The frame of our hydraulic grab is a box, open at both ends, and it needs a brace in its middle. Drivers drag the grab along its hinge axes with 20 kN, and the box mustn't lean.

Heights count from the hinge axis. The two side plates are 12.7 mm thick with their inner faces 94.3 mm either side of centre. The 19 mm top plate's underside is at +190, and the curved floor plate's crown is at −46.5. Long weld seams run in the corners between these plates and must stay unbroken.

Moving parts pass through the same spot. Two flat bars reach 58.9 mm either side of centre, at heights from −29 to +32. A cylinder of 82.6 mm diameter rises to +113. A hose and its fittings, within 45 mm of centre, rise to +157. We build 200 frames a year.

The brace must be stiff across the frame yet open in the middle, so it is an arch. It is laser cut from 19 mm S355, the same weldable steel as a plate frame, and needs no other forming.

The window is 128 mm wide, which leaves 5 mm beside the flat bars, and its roof at +175 leaves 18 mm over the fittings. Each leg is then 30.3 mm wide. Alone, a leg would see 10 kN × 221 / 2 mm over a section modulus of 2,915 mm³, or 380 N/mm², which is above yield. It is therefore welded to the side plate over its height, so that the plate works with it as a flange. The 15 mm strip above the window gets the same help from the top plate.

The window's upper corners have a 32 mm radius, because the bending peaks there. The four outer corners are snipped by 8 mm to let the long seams run through.

The part in CadQuery (millimetres):

```python
"""Cross web. An arch that stands on the belly plate and is welded to both sides and the top; y counts from the hinge line"""

import cadquery as cq

T10 = 9.53
T13 = 12.7
T19 = 19.05
FRAME_Y = 107  # outer faces
FRAME_TOP_Z = 190
ARCH_Z = -56
CROSS_WEB_SNIPE = 8  # a cross web in the middle braces the frame against the carrier's push along the hinge axes, here x
WINDOW_Y, WINDOW_TOP, WINDOW_CORNER = 64, 175, 32  # the way through it for cylinder, link and hose
FRAME_INNER = FRAME_Y - T13

foot = ARCH_Z + T10
window = (
    cq.Workplane("XY", origin=(0, foot, 0))
    .box(2 * WINDOW_Y, WINDOW_TOP - foot, T19, centered=(True, False, False))
    .faces(">Y")
    .edges("|Z")
    .fillet(WINDOW_CORNER)
)

result = (
    cq.Workplane("XY", origin=(0, foot, 0))
    .box(2 * FRAME_INNER, FRAME_TOP_Z - foot, T19, centered=(True, False, False))
    .edges("|Z")
    .chamfer(CROSS_WEB_SNIPE)  # the long seams run through
    .cut(window)
)
```
